- First and fastest wheel of a gearbox, driven by the pinion on the motor shaft.
- Zero is the shoulder on the wheel's shaft, 27 mm across; lengths run rearward.
- Shaft seat 17.025 mm from 0 to 10, then 16.97 mm. The key is 5 mm wide, stands 2 mm proud and reaches from 0.3 to 12.3.
- At 14 sits a ball bearing. The wheel may touch its inner ring only; the outer ring begins at 33 mm diameter.
- Motor pinion: 23 teeth, module 1, 20 degrees, 15 degree right-hand helix, from 0 to 11. Centre distance 45.03 mm, reduction about 2.8.
- Peak 28 Nm in both directions, up to 540 rpm, dipping in oil.
- Flank grinding is too dear for this product.
- 5,000 a year.

At this speed, errors in the teeth are heard first, and the flanks will not be ground after hardening. Carburising ends in a quench that warps a thin wheel. I take 31CrMoV9 and nitride it, which needs no quench, so the teeth stay close to how the hob left them.

The wheel has 64 teeth and measures 68.3 mm over the tips, so it can be turned from 70 mm bar. The peak tooth force is 28 / 0.0331 m, about 850 N, and a rim 10 mm wide carries it.

A hub 30 mm across continues 4 mm behind the rim. It closes the distance to the bearing, so the wheel is held between shoulder and inner ring, and it stays clear of the outer ring. Over the keyway it keeps at least 3.9 mm of steel.

The part in FreeCAD (millimetres):

```python
"""First wheel."""

import math
import FreeCAD as App
import Part
from FreeCAD import Vector

BREAK = 0.5  # chamfer on turned edges

KEY_SEAT, KEY_WIDTH, KEY_IN_HUB = 17, 5, 2.3  # DIN 6885
HELIX, PRESSURE_ANGLE, BACKLASH = 15, 20, 0.08  # backlash of each gear
MODULE, TEETH, SHIFT, HAND, WIDTH = 1, 64, 0, -1, 10
HUB_D, HUB_REAR = 30, 4  # how far it stands out of the toothed rim


def polar(radius, angle):
    return Vector(radius * math.cos(math.radians(angle)), radius * math.sin(math.radians(angle)), 0)


def pitch_radius():
    return MODULE * TEETH / math.cos(math.radians(HELIX)) / 2


def tip_radius():
    return pitch_radius() + MODULE * (1 + SHIFT)


def twist():
    """Degrees that the teeth turn in a millimetre of width."""
    return HAND * math.degrees(math.tan(math.radians(HELIX)) / pitch_radius())


def spline(points):
    curve = Part.BSplineCurve()
    curve.interpolate(points)
    return curve.toShape()


def teeth():
    """The helical involute rim as a full disc, with a tooth on +X at z = 0."""
    radius, tip = pitch_radius(), tip_radius()
    pressure = math.atan(math.tan(math.radians(PRESSURE_ANGLE)) / math.cos(math.radians(HELIX)))
    base, root, step = radius * math.cos(pressure), tip - 2.25 * MODULE, 360 / TEETH
    at_pitch = (math.pi / 2 + 2 * SHIFT * math.tan(math.radians(PRESSURE_ANGLE))) / TEETH - BACKLASH / radius / 2
    flank = []
    for share in (0, 0.15, 0.4, 0.7, 1):
        r = max(base, root) + share * (tip - max(base, root))
        roll = math.acos(base / r)
        flank.append((r if share else root, math.degrees(at_pitch + math.tan(pressure) - pressure - math.tan(roll) + roll)))
    edges = []
    for k in range(TEETH):
        rising = [polar(r, k * step - half) for r, half in flank]
        falling = [polar(r, k * step + half) for r, half in reversed(flank)]
        edges += [
            spline(rising),
            Part.makeLine(rising[-1], falling[0]),
            spline(falling),
            Part.makeLine(falling[-1], polar(root, (k + 1) * step - flank[0][1])),
        ]
    spine = Part.Wire(Part.makeLine(Vector(0, 0, 0), Vector(0, 0, WIDTH)))
    helix = Part.Wire(Part.makeHelix(360 / abs(twist()), WIDTH, 1, 0, twist() < 0).Edges)
    sweep = Part.BRepOffsetAPI.MakePipeShell(spine)
    sweep.setAuxiliarySpine(helix, True, 0)
    sweep.add(Part.Wire(edges))
    sweep.build()
    sweep.makeSolid()
    return sweep.shape()


length = WIDTH + HUB_REAR
hub = Part.makeCylinder(HUB_D / 2, HUB_REAR, Vector(0, 0, WIDTH))
body = teeth().fuse(hub)

bore = Part.makeCylinder(KEY_SEAT / 2, length)
keyway = Part.makeBox(KEY_SEAT / 2 + KEY_IN_HUB, KEY_WIDTH, length, Vector(0, -KEY_WIDTH / 2, 0))
body = body.cut(bore).cut(keyway)

large, small = KEY_SEAT / 2 + BREAK, KEY_SEAT / 2 - BREAK
body = body.cut(Part.makeCone(large, small, 2 * BREAK))
body = body.cut(Part.makeCone(small, large, 2 * BREAK, Vector(0, 0, length - 2 * BREAK)))

result = body
Part.show(result)
```
